- Holds a round plastic bush down on a mower's deck. A cross rod turns in the bush, and the deck hangs from it.
- Datum: the deck's top face, below the rod's axis.
- Bush: 32 mm in diameter, resting on the deck, with its axis 16 mm up. 25 mm of its length is free; a flange follows at one end.
- Deck: M6 threads 31 mm ahead of and behind the axis, screwed from above with a socket.
- Loads: 66 N of hanging weight, and 236 N along the machine when the deck hits a stump.
- Grass juice, water and engine vibration.
- 1,200 a year, without press tools.

A strap over the bush holds it with the least metal. The blank is laser-cut from 1.52 mm mild steel, its arch rolled to the bush's 16 mm radius and its feet folded flat onto the deck. No press tool is needed, and the thin sheet follows the bush closely. Bare, it would rust in grass juice and water, so it is zinc-plated after forming. Threadlocker keeps its screws tight against the engine's vibration.

The stump load counts most. If both legs share the 236 N, each bends at its foot with about 1.7 N m. At 22 mm width that is about 200 MPa, against a yield of 235 MPa. The bush pushes on one leg only, and the other takes its half through the arch, so the arch's help is already counted, and the margin is small.

The 22 mm width uses most of the bush's free 25 mm and stays off its flange. The feet reach 40 mm from the axis, 9 mm past the screws. Their 6.6 mm holes lie far enough from the legs for a socket to turn.

The part in CadQuery (millimetres):

```python
"""Saddle. Holds a deck bush down; its origin is on the deck under the rod."""

import cadquery as cq

T_THIN = 1.52
CLEAR = {3: 3.4, 4: 4.5, 5: 5.5, 6: 6.6, 8: 9, 10: 11}  # clearance holes
SIDES = (-1, 1)
DECK_BUSH_D = 32
SADDLE_W, SADDLE_BOLT, SADDLE_HALF = 22, 31, 40

r, t = DECK_BUSH_D / 2, T_THIN

# The edge view of the folded sheet, with an inside radius t at each foot
saddle = (
    cq.Workplane("YZ")
    .moveTo(SADDLE_HALF, 0)
    .lineTo(r + 2 * t, 0)
    .tangentArcPoint((r, 2 * t), relative=False)
    .lineTo(r, r)
    .threePointArc((0, 2 * r), (-r, r))
    .lineTo(-r, 2 * t)
    .tangentArcPoint((-r - 2 * t, 0), relative=False)
    .lineTo(-SADDLE_HALF, 0)
    .lineTo(-SADDLE_HALF, t)
    .lineTo(-r - 2 * t, t)
    .tangentArcPoint((-r - t, 2 * t), relative=False)
    .lineTo(-r - t, r)
    .threePointArc((0, 2 * r + t), (r + t, r))
    .lineTo(r + t, 2 * t)
    .tangentArcPoint((r + 2 * t, t), relative=False)
    .lineTo(SADDLE_HALF, t)
    .close()
    .extrude(SADDLE_W / 2, both=True)
)

bolt_holes = (
    cq.Workplane("XY")
    .pushPoints([(0, k * SADDLE_BOLT) for k in SIDES])
    .circle(CLEAR[6] / 2)
    .extrude(t)
)

result = saddle.cut(bolt_holes)
```
